The orange front cover of a spraying drone has a flat flank on each side. The customer wants a dark, slatted panel there that breaks up the surface.

1. Datum: the middle of the flank's lower edge. The flank is about 38 mm wide at that edge and about 50 mm high at its middle. The edge falls by about 19° toward the tail and the upper edge rises by about 11°, so the height grows from about 40 mm at the nose end to 60 mm at the tail end. The panel stands upright, not square to that edge.
2. The panel may cover up to 36 mm in width and 55 mm in height, and stand out by up to 5 mm. It may overhang the flank's edges slightly.
3. The cover is part of a sealed enclosure. No opening may be cut in it for this panel, and no air needs to pass.
4. It carries no load.
5. Sun, rain and crop chemicals, 0 to 40 °C.
6. One shape must serve both sides.
7. Quantity: 1,200 a year.

No air passes, so the slats can be blind pockets and the back can stay flat for glue. That makes a simple two-part moulding with no slides. ASA stands up to sunlight and is moulded in black, so it needs no paint.

The panel is 30 × 50 mm and 4 mm thick. Five pockets, each 23 × 6.5 mm and 2.5 mm deep, repeat every 9 mm. They leave 2.5 mm bars between them and a 1.5 mm skin behind.

The pocket walls have 5° of draft and the outer edge 3°, so the panel leaves the tool easily. The upper corners are cut off by 5 × 6 mm on both sides. Because the outline is symmetrical about its upright centre line, the same piece fits left and right.

CAD program (CadQuery, mm):

```python
"""Louvre. The origin is the middle of its flat back, 28 mm up the flank from the brief's datum; Y runs up the flank and Z out of it."""

import cadquery as cq

LOUVRE_W, LOUVRE_H, LOUVRE_SLATS, LOUVRE_PITCH = 30, 50, 5, 9


def both_sides(half):
    """A whole outline from its +x half."""
    return [*half, *((-x, y) for x, y in reversed(half) if x)]


def make_louvre():
    w, h = LOUVRE_W / 2, LOUVRE_H / 2
    points = both_sides([(w, -h), (w, h - 6), (w - 5, h)])
    plate = cq.Sketch().polygon([*points, points[0]]).vertices().fillet(3).reset()
    slat = cq.Sketch().rect(LOUVRE_W - 7, LOUVRE_PITCH - 2.5).vertices().fillet(1.5).reset()
    return (
        cq.Workplane("XY")
        .placeSketch(plate)
        .extrude(4, taper=3)
        .faces(">Z")
        .workplane(origin=(0, -1, 4))
        .rarray(1, LOUVRE_PITCH, 1, LOUVRE_SLATS)
        .placeSketch(slat)
        .cutBlind(-2.5, taper=5)
    )


result = make_louvre()
```
